We need a piece that ties the two side flanges of a scrubber's chassis pan together, 200 a year. Measure x forward from the drive axle, y from the middle and z from the floor.

The pan and its two front arms are 4 mm S355 sheet. The pan's underside is at z 168 and the flanges' inner faces at y ±186, with a 4 mm inside bend radius between. The flanges reach down to about z 60. The gearmotors fill the space back from x 52. The arms, at y ±168, butt against your front face at x 60, from z 96 to 163.

Each wheel bends its flange with 54 N m. Each arm brings 315 N down and 35 N m, which pushes its lower end back with about 500 N. Motor leads in grommets for 20 mm holes pass at y ±95, z 115, and a water tube in the same grommet at y 0, z 146. It gets splashed with detergent.

The motors leave only 8 mm between x 52 and the arms, so this is a flat plate on edge. I cut it by laser from the same 4 mm S355 as its neighbours, weld it in and powder coat it with the chassis.

It is 371.6 mm wide, which leaves 0.2 mm at each flange for fitting. The top corners are bevelled by 5 mm to clear the pan's bends. It runs from z 168 down to z 84, which is 12 mm below the arms and leaves room for a weld under them.

The wheels' 54 N m gives about 17 MPa at the section through the middle hole. An arm's push of 500 N acts 18 mm from the flange. If only the lower half of the 67 mm contact height carries it, that is 500 × 18 / (33 × 4² / 6) = 102 MPa. Both are well under S355's yield. The three 20 mm holes take the grommets.

The part in FreeCAD (millimetres):

```python
"""Cross member."""

import FreeCAD as App
import Part
from FreeCAD import Vector

PAN_TOP = 172
PAN_HALF = 190
PAN_UNDER = PAN_TOP - 4
CROSS_X, CROSS_LOW, CROSS_HOLES = 56, 84, [(-95, 115), (95, 115), (0, 146)]  # the cross member ties the flanges ahead of the axle; motor cables and solution tube pass it at y, z
CABLE_HOLE_D = 20


def pair(v):
    return -v, v


half = PAN_HALF - 4.2
points = [Vector(CROSS_X, s * y, z) for s in pair(1) for y, z in [(half, CROSS_LOW), (half, PAN_UNDER - 5), (half - 5, PAN_UNDER)][::s]]
member = Part.Face(Part.makePolygon(points + points[:1])).extrude(Vector(4, 0, 0))
for y, z in CROSS_HOLES:
    member = member.cut(Part.makeCylinder(CABLE_HOLE_D / 2, 6, Vector(CROSS_X - 1, y, z), Vector(1, 0, 0)))

result = member
Part.show(result)
```
